- Floor plate of an indoor robot; ties drive, column and shell together. 100 a year.
- Datum: x forward from wheel axle, y from centreline, z from floor. Underside z 105.
- Screws, x/y: posts M6 ±142/±118; pivots M6 −87, −113/±107.4; ballast M6 −172/±102, −165/±150; gas springs M16x2 −168/±130; front castors 180/±126, three M5 on 28, one straight ahead; bumper M4 200/±82, 160/0; battery strap M4 −160, −30/±88; front tray M4 171/±77; rear camera M3 −161/±22; dock contacts M4 −194/±8; battery socket M4 13/±34; switches M3 159.6/±66.3, 151.2/±89.2.
- Cable bushes: 13 mm at 13/0, 13/±19, 2/±100; 10 mm at 138/±52.
- Shell M4, z 34: −92/±215.5, 119/±204.5. Hatch M4, z 82: −210/±98. Both are places on the shell's outside; its wall is 2.8 mm and leans in by 3°.
- Wheels: 170 across, 144–190 out.
- Battery slides 3 mm below.
- Front camera: x 183–208, y ±45, down to z 109.5; it draws out forward with the front tray.
- Worst load: 330 N up at a front castor, whose wheel trails 16 mm off its swivel to any side.

Nearly everything bolts to one level, so this is a single 8 mm plate, laser-cut and powder coated. Its thickness takes the tapped threads directly, even the gas springs' M16.

The shell's screws lie 71 mm below the plate, and the hatch's 23 mm. Six tabs are bent down to them with a 12 mm inside radius, which saves separate brackets. The rear shell screws sit at x −92, but the wheel opening starts at −97, 12 mm clear of the tyre. Those two tabs therefore hang behind the wheel and reach forward with a toe.

The rear camera's and dock contacts' screws are countersunk from below, because the battery slides past them.

A front castor's 330 N acts up to 39 + 16 = 55 mm from the nearest post: 18.2 N m. Over a strip 40 mm wide, less the post's 13 mm countersink, that is 18,200 / (27 x 8² / 6) = 63 MPa, about a third of the 193 MPa at which the plate's aluminium, 5052-H32, yields. Two large windows are cut between the bolted areas.

CAD program (FreeCAD, mm):

```python
"""Chassis pan."""

import math
import FreeCAD as App
import Part
from FreeCAD import Vector

WHEEL_D = 170
SHELL_LOW = 25
SHELL_WALL = 2.8
SHELL_DRAFT = 3
SHELL_PLAN = (-213, 221, 205, 84)  # rear, front, half width and corner radius at the lower rim
BULGE_PLAN = (-209, 200, 216, 100)
SHELL_SCREWS, SHELL_SCREW_Z = ((-92, BULGE_PLAN[2]), (119, SHELL_PLAN[2])), 34
LOW_CAMERA_X = 208
BUMPER_MOUNTS = [(200, -82), (200, 82), (160, 0)]
MICRO_H = 15.9
MICRO_HX = 22.2
MICRO_HY = 10.3
MICRO_HINGE = -11.5
MICRO_TILT = 6.9
MICRO_PRELOAD = 1.5  # degrees that the bumper's finger holds the lever in; it clicks at about 3.6
TRIP_AT, TRIP_REACH, TRIP_TURN = (187, 70), 40, 45
TRIP_FLATS = 7
PAN_Z, PAN_T, PAN_BEND, TAB_W = 105, 8, 12, 24
PAN_TOP = PAN_Z + PAN_T
PAN_REAR, PAN_FRONT, PAN_HALF, PAN_WINDOWS = -184, 210, 176, ((-140, -12, -72, 72, 15), (42, 116, -70, 70, 10))
FRONT_CASTOR = (180, 126)
BOSS_PCD = 28
PIVOT_X = -100
SWING_Y = 130
SWING_W = 20
GAS_X = -168
GAS_D = 16
PIVOT_BLOCK = (40, 25)
BATTERY = (210, 156, 70)
BATTERY_REAR = -208
BATTERY_SOCKET = (22, 80, 26)
STRAP_X = (-180, -10)
STRAP_HALF = 94
HATCH = (216, 80)
HATCH_Z = 67
WEIGHT_BOLTS = [(-172, 102), (-165, 150)]
DOCK_X = -194
REAR_CAMERA_X = -201
SLED_BOLTS = [(171, -77), (171, 77)]
POST_X = 142
POST_Y = 118
BUSH_HOLE = 10
WIDE_BUSH_HOLE = 13
CAMERA = (90, 25, 25)
CLEAR = {2: 2.4, 2.5: 2.9, 3: 3.4, 4: 4.5, 5: 5.5, 6: 6.6, 8: 9}  # ISO 273
UP = Vector(0, 0, 1)
DOWN = Vector(0, 0, -1)
AFT = Vector(-1, 0, 0)
LEFT = Vector(0, 1, 0)
RIGHT = Vector(0, -1, 0)


def sin(degrees):
    return math.sin(math.radians(degrees))


def cos(degrees):
    return math.cos(math.radians(degrees))


def tan(degrees):
    return math.tan(math.radians(degrees))


def frame(origin, x_dir, z_dir):
    """A placement with its x and z axes along the given directions."""
    return App.Placement(origin, App.Rotation(x_dir, z_dir.cross(x_dir), z_dir, "ZXY"))


def level(z):
    return App.Placement(Vector(0, 0, z), App.Rotation())


def across(x):
    """Profiles in y and z; extrudes toward +x."""
    return frame(Vector(x, 0, 0), LEFT, Vector(1, 0, 0))


def rect(x0, x1, y0, y1, r=0):
    return [(x0, y0, r), (x1, y0, r), (x1, y1, r), (x0, y1, r)]


def mirrored(half):
    """An outline from its half on one side of the first axis."""
    return half + [(c[0], -c[1], *c[2:]) for c in reversed(half) if c[1]]


def outline(plane, corners):
    """A polygon of corners (u, v), or (u, v, radius) where they are rounded."""
    points, turns = [Vector(c[0], c[1], 0) for c in corners], []
    for k, (corner, p) in enumerate(zip(corners, points)):
        r = corner[2] if len(corner) > 2 else 0
        if not r:
            turns.append([plane.multVec(p)])
            continue
        back, on = (points[k - 1] - p).normalize(), (points[(k + 1) % len(points)] - p).normalize()
        half = back.getAngle(on) / 2
        run = r / math.tan(half)
        turn = (p + back * run, p + (back + on).normalize() * (r / math.sin(half) - r), p + on * run)
        turns.append([plane.multVec(q) for q in turn])
    edges = []
    for before, turn in zip(turns[-1:] + turns, turns):
        if (turn[0] - before[-1]).Length > 1e-6:
            edges.append(Part.LineSegment(before[-1], turn[0]).toShape())
        if len(turn) > 1:
            edges.append(Part.Arc(*turn).toShape())
    return Part.Face(Part.Wire(edges))


def extruded(plane, corners, depth):
    return outline(plane, corners).extrude(plane.Rotation.multVec(Vector(0, 0, depth)))


def shifted(corners, by, closed=True):
    """The corners moved to the left of their run: inward on an anticlockwise outline."""
    points, out = [Vector(c[0], c[1], 0) for c in corners], []
    for k, (corner, p) in enumerate(zip(corners, points)):
        a, b = (p - points[k - 1]).normalize(), (points[(k + 1) % len(points)] - p).normalize()
        a, b = (b if k == 0 and not closed else a), (a if k == len(points) - 1 and not closed else b)
        q = p + Vector(-a.y - b.y, a.x + b.x, 0) * (by / (1 + a.dot(b)))
        r = corner[2] if len(corner) > 2 else 0
        out.append((q.x, q.y, max(r - math.copysign(1, a.cross(b).z) * by, 0) if r else 0))
    return out


def bent(path, thickness, *radii):
    """The section of bent sheet: one face follows the path, the metal lies to its left; radii are inside radii."""
    face = [path[0]]
    for a, p, b, r in zip(path, path[1:], path[2:], radii * len(path)):
        left = (p[0] - a[0]) * (b[1] - p[1]) > (p[1] - a[1]) * (b[0] - p[0])
        face.append((*p, r + thickness * left))
    face.append(path[-1])
    return face + shifted(face, thickness, closed=False)[::-1]


def seats(way, points, z):
    """Places of holes or screws on a face that looks that way."""
    return [(Vector(p[0], p[1], z), way) for p in points]


def grid(a, b, at=(0, 0)):
    return [(at[0] + i * a / 2, at[1] + j * b / 2) for i in (-1, 1) for j in (-1, 1)]


def circle(pcd, count, start=0, at=(0, 0)):
    return [(at[0] + pcd / 2 * cos(start + 360 * k / count), at[1] + pcd / 2 * sin(start + 360 * k / count)) for k in range(count)]


def sunk(places, depth):
    return [(p - way * depth, way) for p, way in places]


def drill(places, d, depth):
    """Plain holes; one at a screw's own diameter is tapped, one at a dowel's is reamed."""
    return [Part.makeCylinder(d / 2, depth, p, way * -1) for p, way in places]


def countersink(places, screw, depth):
    """For ISO 10642 heads."""
    heads = [Part.makeCone(1.12 * screw, screw / 2, 0.62 * screw, p, way * -1) for p, way in places]
    return drill(places, CLEAR[screw], depth) + heads


def shell_lean(z):
    return (z - SHELL_LOW) * tan(SHELL_DRAFT)


POSTS = grid(2 * POST_X, 2 * POST_Y)
SHELL_SEATS = [(Vector(x, s * (y - shell_lean(SHELL_SCREW_Z)), SHELL_SCREW_Z), Vector(0, s * cos(SHELL_DRAFT), sin(SHELL_DRAFT))) for x, y in SHELL_SCREWS for s in (-1, 1)]
HATCH_WAY = Vector(-cos(SHELL_DRAFT), 0, sin(SHELL_DRAFT))
HATCH_AT = frame(Vector(SHELL_PLAN[0] + shell_lean(HATCH_Z), 0, HATCH_Z), RIGHT, HATCH_WAY)
HATCH_BOLTS = [(s * (HATCH[0] / 2 - 10), 15) for s in (-1, 1)]
HATCH_SEATS = [(HATCH_AT.multVec(Vector(u, v, 0)), HATCH_WAY) for u, v in HATCH_BOLTS]
TRIPS, TRIP_R = [(TRIP_AT[0], s * TRIP_AT[1]) for s in (-1, 1)], TRIP_FLATS / 2 / cos(30)
FRONT_CASTORS = [(FRONT_CASTOR[0], s * FRONT_CASTOR[1]) for s in (-1, 1)]
BOSS_BOLTS = [p for at in FRONT_CASTORS for p in circle(BOSS_PCD, 3, 0, at)]
PIVOT_Y = SWING_Y - SWING_W / 2 - 0.1 - PIVOT_BLOCK[1] / 2
PIVOT_BOLTS = [(-13, 0), (13, 0)]
STRAP_BOLTS = [(x, s * (STRAP_HALF - 6)) for x in (STRAP_X[0] + 20, STRAP_X[1] - 20) for s in (-1, 1)]
SOCKET_X = BATTERY_REAR + BATTERY[0] + BATTERY_SOCKET[0] / 2
SOCKET_BOLTS, SOCKET_LEADS = [(0, -34), (0, 34)], [(0, -19), (0, 0), (0, 19)]  # a bush each for plus, minus and the charging pair
REAR_STAND_X = REAR_CAMERA_X + CAMERA[2]
REAR_STAND_BOLTS = [(REAR_STAND_X + 15, y) for y in (-22, 22)]
DOCK_BOLTS = [(0, -8), (0, 8)]
LEVER_AT = Vector(MICRO_HINGE, MICRO_H / 2 + 0.25, 0)
LEVER_TOUCH = LEVER_AT + App.Rotation(UP, MICRO_TILT - MICRO_PRELOAD).multVec(Vector(TRIP_REACH, 0.92 + TRIP_R * cos(MICRO_TILT - MICRO_PRELOAD), 0))
SWITCHES_AT = [frame(Vector(x, y, PAN_Z), Vector(sin(TRIP_TURN), -s * cos(TRIP_TURN), 0), Vector(0, 0, s)) * App.Placement(LEVER_TOUCH * -1, App.Rotation()) for s, (x, y) in zip((-1, 1), TRIPS)]
SWITCH_BOLTS = [tuple(at.multVec(Vector(s * MICRO_HX / 2, -s * MICRO_HY / 2, 0)))[:2] for at in SWITCHES_AT for s in (-1, 1)]
SWITCH_LEADS = seats(UP, [(138, -52), (138, 52)], PAN_TOP)
WHEEL_LEADS = seats(UP, [(2, -100), (2, 100)], PAN_TOP)


def moved(points, x, y=0):
    return [(x + p[0], y + p[1]) for p in points]


def both_sides(points):
    return [(x, s * y) for s in (-1, 1) for x, y in points]


def wall_path(wall, *heights):
    return [(wall - SHELL_WALL - shell_lean(z), z) for z in heights]


def hanging_flange(plane, wall, edge, low, width):
    """A tab of the pan, bent down along the shell's wall."""
    return extruded(plane, bent(wall_path(wall, low, PAN_TOP) + [(edge - 1, PAN_TOP)], PAN_T, PAN_BEND), width)


STAND_FRONT = LOW_CAMERA_X - CAMERA[2]

well, camera = WHEEL_D / 2 + 12, STAND_FRONT - 4
plan = [(DOCK_X - 6, -40, 4), (PAN_REAR, -40, 4), (PAN_REAR, -PAN_HALF, 50), (-well, -PAN_HALF), (-well, -142, 4), (well, -142, 4), (well, -PAN_HALF), (PAN_FRONT, -PAN_HALF, 66), (PAN_FRONT, -48, 4), (camera, -48, 4)]
pan = extruded(level(PAN_Z), mirrored(plan), PAN_T)
for window in PAN_WINDOWS:
    pan = pan.cut(extruded(level(PAN_Z), rect(*window), PAN_T))

# for the shell; the rear one has a toe that reaches past the wheel
(rear_x, rear_y), (front_x, front_y), low = *SHELL_SCREWS, SHELL_LOW + 2
flanges = [
    hanging_flange(across(front_x - TAB_W / 2), front_y, PAN_HALF, low, TAB_W),
    hanging_flange(across(-well - TAB_W / 2), rear_y, PAN_HALF, low, TAB_W / 2),
    extruded(across(-well), bent(wall_path(rear_y, low, low + 16), PAN_T), well + rear_x + 8),
]
flanges += [flange.mirror(Vector(0, 0, 0), LEFT) for flange in flanges]
for y, _ in HATCH_BOLTS:  # and for the hatch
    flanges.append(hanging_flange(frame(Vector(0, y - 10, 0), AFT, LEFT), -SHELL_PLAN[0], -PAN_REAR, HATCH_Z + 6, 20))
pan = pan.multiFuse(flanges).removeSplitter()

holes = drill(sunk(SHELL_SEATS + HATCH_SEATS, SHELL_WALL - 0.5), 4, PAN_T + 1)
holes += countersink(seats(DOWN, POSTS, PAN_Z), 6, PAN_T)
holes += drill(seats(UP, both_sides(moved(PIVOT_BOLTS, PIVOT_X, PIVOT_Y)), PAN_TOP), CLEAR[6], PAN_T)
holes += drill(seats(UP, both_sides(WEIGHT_BOLTS), PAN_TOP), 6, PAN_T)
holes += drill(seats(UP, both_sides([(GAS_X, SWING_Y)]), PAN_TOP), GAS_D, PAN_T)
holes += drill(seats(UP, BOSS_BOLTS, PAN_TOP), CLEAR[5], PAN_T)
holes += drill(seats(UP, BUMPER_MOUNTS + STRAP_BOLTS + SLED_BOLTS, PAN_TOP), 4, PAN_T)
holes += countersink(seats(DOWN, REAR_STAND_BOLTS, PAN_Z), 3, PAN_T)
holes += countersink(seats(DOWN, moved(DOCK_BOLTS, DOCK_X), PAN_Z), 4, PAN_T)  # the battery slides past these
holes += drill(seats(UP, moved(SOCKET_BOLTS, SOCKET_X), PAN_TOP), CLEAR[4], PAN_T)
holes += drill(seats(UP, SWITCH_BOLTS, PAN_TOP), 3, PAN_T)
holes += drill(SWITCH_LEADS, BUSH_HOLE, PAN_T)
holes += drill(WHEEL_LEADS + seats(UP, moved(SOCKET_LEADS, SOCKET_X), PAN_TOP), WIDE_BUSH_HOLE, PAN_T)

result = pan.cut(holes).removeSplitter()
Part.show(result)
```
